Design half the chassis of a small indoor climbing vehicle. A second, identical piece, turned end for end, joins it at the middle shaft; 40,000 a year.

Datum: middle shaft axis and centre plane, x toward the end axle, z up.
- Both halves fold by hand on 4.8 mm bushes at the datum. Their bearings share the space from 18.6 mm (gear case) to 24.15 mm (yoke) each side.
- A 3 mm hexagon axle turns at x 82.2, z 17. Hubs start 28.1 mm out.
- A 2.9 mm lock screw crosses at x 6.7, z 31.7. The link beside it starts 1.75 mm off centre.
- Cell box (screws x 39, y ±10) and switch (x 61, y ±7.5) sit at z 24.
- The gear case hangs from z 18.5 (x 6.3, y ±17.4). These screws are all 2.2 mm.

A chain 33.6 mm out on one side pulls shaft and axle together with 54 N. The lock screw brings 65 N.

One shape has to meet its own twin, so the two hangers stand at unequal distances, 23 and 21.1 mm from the centre. Turned round, the second frame's hangers pass beside the first's with about 0.36 mm between faces at the pivot. Their 5.0 mm bores turn on the 4.8 mm bushes.

At 40,000 a year it is moulded in ABS. The mould opens vertically, and side cores form the cross bores. Two rails, 2 mm thick and 10 mm deep, carry the load from pivot to axle, joined by a windowed deck.

The chain pulls on the side of the inner hanger, which does not stand under the rail. It gets a longer root and two 1.3 mm braces to the rail. The axle runs in 3.7 mm bores in bosses that end 27.9 mm out, 0.2 mm short of the hubs. The lug for the lock screw is about 3 mm thick at its hole, so 65 N bears with 7.5 MPa. Two ribs spread its foot across the deck.

The part in build123d (millimetres):

```python
"""Frame. Origin on the middle shaft's axis, in the centre plane, z up. The end axle lies toward -x here, so each x in the brief has its sign changed."""

import math
from build123d import *

DRAFT = 1.0  # usual draft, degrees
LEAST_DRAFT = 0.6  # on rails, hangers and faces that bear
SLOPE, LEAST_SLOPE = math.tan(math.radians(DRAFT)), math.tan(math.radians(LEAST_DRAFT))
LEAD_IN = 0.3
BASE = (Align.CENTER, Align.CENTER, Align.MIN)
TOP = (Align.CENTER, Align.CENTER, Align.MAX)


def polar(radius, angle, about=(0, 0)):
    return about[0] + radius * math.cos(math.radians(angle)), about[1] + radius * math.sin(math.radians(angle))


HEX_RUN = 3.7
SMALL_PILOT = 1.75
LARGE_CLEAR = 3.1
CASE_SCREW_L = 9.5
SWITCH_SCREW_L = 6.5
CHAIN_PITCH, CHAIN_LINKS, SPROCKET_TEETH = 7.3, 31, 8
CENTRES = (CHAIN_LINKS - SPROCKET_TEETH) * CHAIN_PITCH / 2
RAIL_OUT, RAIL_IN, DECK_Z, RAIL_Z, FRAME_PARTING = 26, 24, 23, 13, 22
FRAME_NOSE, FRAME_END, NOSE_Z, NOSE_HEEL, NOSE_ROUND = -95.5, -0.5, 19, -92, 2.5
SAW_FROM, SAW_PITCH, SAW_TEETH, SAW_DEPTH, SAW_LEAN, SAW_TIP = -63.3, 5, 5, 4.6, 0.5, 0.7
AXLE_Z = 17
AXLE_X = -math.sqrt(CENTRES**2 - AXLE_Z**2)
AXLE_BOSS_D, AXLE_BOSS_IN, AXLE_BOSS_OUT = 6.2, 21, 27.9
END_BAR_X, END_BAR_T, TROUGH_Z, TROUGH_PARTING = -92.4, 1.5, 14.6, 14
TROUGH_RIBS, TROUGH_RIB_T, TROUGH_RIB_L, TROUGH_RIB_H = (-12, 0, 12), 1.1, 5.5, 2.9
RAMP_FOOT, RAMP_HEAD, RAMP_UNDER_FOOT, RAMP_PARTING = -78.5, -65, -77.2, (-78, -66.5)
PLATFORM_Z, PLATFORM_UNDER, PLATFORM_END, DECK_UNDER = 24, 21.5, -31, 21
BED_FROM, BED_TO = -45.5, -32.6  # cross member under the cell box
WINDOW_R = 0.8
NOSE_WINDOW = [(-78.3, 13.5), (-76, 13.5), (-70, 5.5)]  # half outlines; each is mirrored
SWITCH_WINDOW = [(-64, 5.2), (-58, 5.2), (-52.5, 6.3), (BED_FROM, 12)]
ARCH_WINDOW = [(BED_TO, 10.1), (-26.5, 10.1), (-22.5, 8.1), (-13.5, 8.1)]
SIDE_WINDOWS = [[(-77.5, 25.5), (-75, 19.5), (RAMP_HEAD, 12.5), (-54, 12.5), (BED_FROM, 21.5), (BED_FROM, 25.5)],
                [(BED_TO, 25.5), (BED_TO, 13), (-24, 13), (-14, 16.4), (-14, 25.5)],
                [(-9, 3), (-3.2, 3), (-3.2, 13.2), (-9, 13.2)],
                [(-86.3, 17.5), (-79.8, 17.5), (-79.8, 20.4), (-86.3, 20.4)]]
DIMPLES, DIMPLE_D, DIMPLE_H = [(-52.7, 10.3), (-47, 16.5)], 1.6, 0.3
HANGER_T, HANGER_R, PIVOT_BORE = 2.0, 4.3, 5.0
HANGER_YS = (-23, 21.1)  # unequal, so that two frames nest when they face each other
HANGER_BACKS, BRACE_XS, BRACE_T = (-9, -13.5), (-8, -2.5), 1.3  # the inner hanger takes the chain's pull: its root is longer, and two braces tie it to the rail
DOME_X, DOME_Y, DOME_D, DOME_Z, DOME_ROUND, DOME_BLEND, PAD_Z = -6.3, 17.4, 6, 28.5, 1.6, 0.9, 18.5
SMALL_BOSS_D, BOX_BOSS_Z = 4.4, 19  # under the deck
LOCK_R, LUG_ANGLE, LUG_R, LUG_T, LUG_FOOT = 32.4, 12, 3.8, 3.2, (-11.2, -1.2)
LUG = polar(LOCK_R, 90 + LUG_ANGLE)
LUG_RIB_T, LUG_RIB_H, LUG_RIB_L = 1.8, 2.3, 23
LUG_SWEEP = [(-1.4, 27.2), (-3.2, 25.6), (-6.5, 24.7)]  # on one side the ribs sweep up into the lug
EAR_T = 1.8
BOX_X = -39
BOX_SCREW_Y = 10
SWITCH_X = -61
SWITCH_HOLES = 15
SWITCH_BOSS_Z = 16.5
FRONT_AXLE = (AXLE_X, AXLE_Z)


def both_sides(half):
    """A closed outline from its half at +y."""
    return half + [(x, -y) for x, y in reversed(half)]


def outline(points, plane=Plane.XY, radius=0):
    """A face within the points, its corners rounded if a radius is given."""
    if sum(a[0] * b[1] - a[1] * b[0] for a, b in zip(points, points[1:] + points[:1])) < 0:
        points = points[::-1]
    with BuildSketch(plane) as sketch:
        Polygon(*points, align=None)
        if radius:
            fillet(sketch.vertices(), radius)
    return sketch.sketch


def eye_plate(centre, radius, left, right, plane):
    """A plate that runs from the edge left-right to a round end, tangent on both sides."""
    touches = []
    for corner, hand in ((left, 1), (right, -1)):
        way = math.degrees(math.atan2(corner[1] - centre[1], corner[0] - centre[0]))
        touches.append(polar(radius, way + hand * math.degrees(math.acos(radius / math.dist(corner, centre))), centre))
    middle = math.degrees(math.atan2(2 * centre[1] - left[1] - right[1], 2 * centre[0] - left[0] - right[0]))
    with BuildSketch(plane) as sketch:
        with BuildLine():
            Polyline(touches[0], left, right, touches[1])
            ThreePointArc(touches[1], polar(radius, middle, centre), touches[0])
        make_face()
    return sketch.sketch


def post(d, height, slope=SLOPE):
    """A drafted round boss on the current locations, d across at its free end."""
    return Cone(d / 2 + slope * height, d / 2, height, align=BASE)


def pilot(d, depth):
    """A drafted hole for a tapping screw, up from the current locations; d across at half its depth."""
    draft = LEAST_SLOPE * depth / 2
    return Cone(d / 2 + draft, d / 2 - draft, depth, align=BASE, mode=Mode.SUBTRACT)


def rounds_at(part, z, smallest=0):
    """The circular edges at a height, from a radius up."""
    return part.edges().filter_by(GeomType.CIRCLE).filter_by(lambda e: abs(e.arc_center.Z - z) < 1e-4 and e.is_closed and e.radius >= smallest)


def rail_profile():
    """A side rail seen from the side: nose, saw teeth, square end."""
    teeth = []
    for k in range(SAW_TEETH):
        x = SAW_FROM + k * SAW_PITCH
        teeth += [(x, RAIL_Z), (x + SAW_LEAN, RAIL_Z - SAW_DEPTH), (x + SAW_LEAN + SAW_TIP, RAIL_Z - SAW_DEPTH), (x + SAW_PITCH - SAW_TIP, RAIL_Z)]
    lean = SLOPE * (FRAME_PARTING - RAIL_Z)
    with BuildSketch(Plane.XZ) as side:
        add(outline([(FRAME_END, DECK_Z), (FRAME_NOSE, DECK_Z), (FRAME_NOSE, FRAME_PARTING), (FRAME_NOSE + lean, NOSE_Z), (NOSE_HEEL, RAIL_Z), *teeth,
                     (FRAME_END - lean, RAIL_Z), (FRAME_END, DECK_UNDER)]))
        fillet(side.vertices().filter_by(lambda v: abs(v.Y - NOSE_Z) < 1e-4), NOSE_ROUND)
    return side.sketch


def frame_parting():
    """Where the parting line runs along the inside of a rail: it follows end bar, trough and ramp."""
    return [(FRAME_NOSE - 1, FRAME_PARTING), (END_BAR_X + 0.4, FRAME_PARTING), (END_BAR_X + 1.1, TROUGH_PARTING),
            (RAMP_PARTING[0], TROUGH_PARTING), (RAMP_PARTING[1], FRAME_PARTING), (FRAME_END + 1, FRAME_PARTING)]


def rail():
    low = RAIL_Z - SAW_DEPTH - 1
    with BuildPart() as body:
        loft([outline([(RAIL_OUT, DECK_Z), (RAIL_OUT, FRAME_PARTING), (RAIL_OUT - LEAST_SLOPE * (FRAME_PARTING - low), low), (RAIL_IN + LEAST_SLOPE * (z - low), low),
                       (RAIL_IN, z), (RAIL_IN + LEAST_SLOPE * (DECK_Z - z), DECK_Z)], Plane.YZ.offset(x)) for x, z in frame_parting()], ruled=True)
        extrude(rail_profile(), 2 * RAIL_OUT, both=True, mode=Mode.INTERSECT)
    return body.part


def hanger_slab(y):
    """The drafted slice of the chassis in which a hanger lies."""
    low = -HANGER_R - 1
    thin = HANGER_T / 2 - LEAST_SLOPE * (FRAME_PARTING - low)
    with BuildPart() as slab:
        extrude(outline([(y - HANGER_T / 2, FRAME_PARTING), (y + HANGER_T / 2, FRAME_PARTING), (y + thin, low), (y - thin, low)], Plane.YZ), 1 - min(HANGER_BACKS), both=True)
    return slab.part


inside = (RAIL_IN + RAIL_OUT) / 2
bar_lean = SLOPE * (FRAME_PARTING - RAIL_Z)
hanger_sides = [eye_plate((0, 0), HANGER_R, (back, DECK_UNDER + 0.3), (FRAME_END, DECK_UNDER + 0.3), Plane.XZ) for back in HANGER_BACKS]
with BuildPart() as lug:
    extrude(eye_plate(LUG, LUG_R, (LUG_FOOT[1], FRAME_PARTING), (LUG_FOOT[0], FRAME_PARTING), Plane.XZ), LUG_T, both=True)
    top = LUG[1] + LUG_R + 1
    thin = LUG_T / 2 - LEAST_SLOPE * (top - FRAME_PARTING)
    extrude(outline(both_sides([(FRAME_PARTING, LUG_T / 2), (top, thin)]), Plane((0, 0, 0), (0, 0, 1), (-1, 0, 0))), -LUG_FOOT[0] + 1, both=True, mode=Mode.INTERSECT)
with BuildPart() as axle_boss:
    foot = AXLE_BOSS_D / 2 + 0.15
    extrude(eye_plate(FRONT_AXLE, AXLE_BOSS_D / 2, (AXLE_X + foot, TROUGH_PARTING), (AXLE_X - foot, TROUGH_PARTING), Plane.XZ), -inside)
    extrude(outline([(AXLE_BOSS_IN, TROUGH_PARTING), (AXLE_BOSS_IN + SLOPE * (DECK_Z - TROUGH_PARTING), DECK_Z), (inside, DECK_Z), (inside, TROUGH_PARTING)], Plane.YZ.offset(AXLE_X)),
            AXLE_BOSS_D, both=True, mode=Mode.INTERSECT)
    with Locations(Plane((AXLE_X, AXLE_BOSS_OUT, AXLE_Z), z_dir=(0, -1, 0))):
        Cone(AXLE_BOSS_D / 2 - 0.1, AXLE_BOSS_D / 2 - 0.05, AXLE_BOSS_OUT - inside, align=BASE)
with BuildPart() as dome:
    post(DOME_D, DOME_Z - FRAME_PARTING)
    Cylinder(DOME_D / 2 + DOME_BLEND + 0.15, DECK_Z - FRAME_PARTING, align=BASE)
    fillet(dome.edges().group_by(Axis.Z)[-1], DOME_ROUND)
    fillet(rounds_at(dome, DECK_Z - FRAME_PARTING).sort_by(SortBy.RADIUS)[0], DOME_BLEND)
with BuildPart() as lug_rib:
    extrude(outline(both_sides([(FRAME_PARTING, LUG_RIB_L), (DECK_Z, LUG_RIB_L), (DECK_Z + LUG_RIB_H, LUG_T / 2)]), Plane((0, 0, 0), (0, 0, 1), (-1, 0, 0))), LUG_RIB_T / 2, both=True)
    with BuildSketch(Plane.YZ):
        with BuildLine():
            ThreePointArc(*LUG_SWEEP)
            Polyline(LUG_SWEEP[-1], (LUG_SWEEP[0][0], DECK_Z), LUG_SWEEP[0])
        make_face()
    extrude(amount=LUG_RIB_T / 2, both=True)
hangers = []
for y, hanger_side in zip(HANGER_YS, hanger_sides):
    with BuildPart() as hanger:
        extrude(hanger_side, RAIL_OUT, both=True)
        add(hanger_slab(y), mode=Mode.INTERSECT)
    hangers.append(hanger.part)
with BuildPart() as root:  # the outer hanger grows out of its rail
    extrude(hanger_sides[0], inside)
    extrude(rail_profile(), inside, dir=(0, -1, 0), mode=Mode.INTERSECT)
    split(bisect_by=Plane.XZ.offset(-HANGER_YS[0]), keep=Keep.TOP)

with BuildPart() as frame:
    # deck: end bar, axle trough, ramp, switch platform, end plate
    extrude(outline([(END_BAR_X, FRAME_PARTING), (END_BAR_X + END_BAR_T, FRAME_PARTING), (END_BAR_X + END_BAR_T + 2 * bar_lean, TROUGH_Z), (RAMP_FOOT, TROUGH_Z), (RAMP_HEAD, PLATFORM_Z),
                     (PLATFORM_END, PLATFORM_Z), (PLATFORM_END + 1, DECK_Z), (FRAME_END, DECK_Z), (FRAME_END, DECK_UNDER), (PLATFORM_END + 1, DECK_UNDER), (PLATFORM_END, PLATFORM_UNDER),
                     (RAMP_HEAD, PLATFORM_UNDER), (RAMP_UNDER_FOOT, RAIL_Z), (NOSE_HEEL, RAIL_Z)], Plane.XZ), inside, both=True)
    windows = [both_sides(w) for w in (NOSE_WINDOW, SWITCH_WINDOW, ARCH_WINDOW)] + [[(x, side * y) for x, y in w] for w in SIDE_WINDOWS for side in (1, -1)]
    for window in windows:
        extrude(outline(window, radius=WINDOW_R), 2 * DECK_Z, mode=Mode.SUBTRACT)
    for y in TROUGH_RIBS:
        x = END_BAR_X + END_BAR_T
        extrude(outline([(x, TROUGH_PARTING), (x, TROUGH_Z + TROUGH_RIB_H), (x + TROUGH_RIB_L, TROUGH_Z), (x + TROUGH_RIB_L, TROUGH_PARTING)], Plane.XZ.offset(y)), TROUGH_RIB_T / 2, both=True)
    # rails with their axle bosses
    for part in (rail(), axle_boss.part):
        add([part, part.mirror(Plane.XZ)])
    # hangers for the pivot, lug for the lock screw
    add([*hangers, root.part, lug.part])
    for x in BRACE_XS:
        half = BRACE_T / 2
        extrude(outline([(x + side * wide, z) for side in (1, -1) for wide, z in [(half + bar_lean, FRAME_PARTING), (half, RAIL_Z)][::side]], Plane.XZ.offset(-inside)), inside - HANGER_YS[1], dir=(0, -1, 0))
    with Locations((LUG_FOOT[0] + LUG_RIB_T / 2, 0), (LUG_FOOT[1] - LUG_RIB_T / 2, 0)):
        add(lug_rib.part)
    # screw bosses for the gear case, the switch and the cell box
    with Locations(*[(DOME_X, side * DOME_Y, FRAME_PARTING) for side in (1, -1)]):
        add(dome.part)
    for x, y, foot in ((DOME_X, DOME_Y, PAD_Z), (SWITCH_X, SWITCH_HOLES / 2, SWITCH_BOSS_Z), (BOX_X, BOX_SCREW_Y, BOX_BOSS_Z)):
        with Locations(*[Plane((x, side * y, FRAME_PARTING), z_dir=(0, 0, -1)) for side in (1, -1)]):
            post(SMALL_BOSS_D, FRAME_PARTING - foot, LEAST_SLOPE)
    with Locations(*[(DOME_X, side * DOME_Y, PAD_Z) for side in (1, -1)]):
        pilot(SMALL_PILOT, CASE_SCREW_L - EAR_T + 0.7)
    for x, y, depth in ((SWITCH_X, SWITCH_HOLES / 2, SWITCH_SCREW_L), (BOX_X, BOX_SCREW_Y, PLATFORM_Z - BOX_BOSS_Z)):
        with Locations(*[Plane((x, side * y, PLATFORM_Z), z_dir=(0, 0, -1)) for side in (1, -1)]):
            pilot(SMALL_PILOT, depth)
    with Locations(*[(x, side * y, PLATFORM_Z) for x, y in DIMPLES for side in (1, -1)]):
        Cylinder(DIMPLE_D / 2, DIMPLE_H, align=TOP, mode=Mode.SUBTRACT)
    # cross bores
    for (x, z), d, length in ((FRONT_AXLE, HEX_RUN, 2 * AXLE_BOSS_OUT), ((0, 0), PIVOT_BORE, 2 * RAIL_OUT), (LUG, LARGE_CLEAR, LUG_T)):
        with Locations(Plane((x, 0, z), z_dir=(0, 1, 0))):
            Cylinder(d / 2, length, mode=Mode.SUBTRACT)
    with Locations(*[Plane((AXLE_X, side * AXLE_BOSS_OUT, AXLE_Z), z_dir=(0, -side, 0)) for side in (1, -1)]):
        Cone(HEX_RUN / 2 + LEAD_IN, HEX_RUN / 2, LEAD_IN, align=BASE, mode=Mode.SUBTRACT)

result = frame.part
```
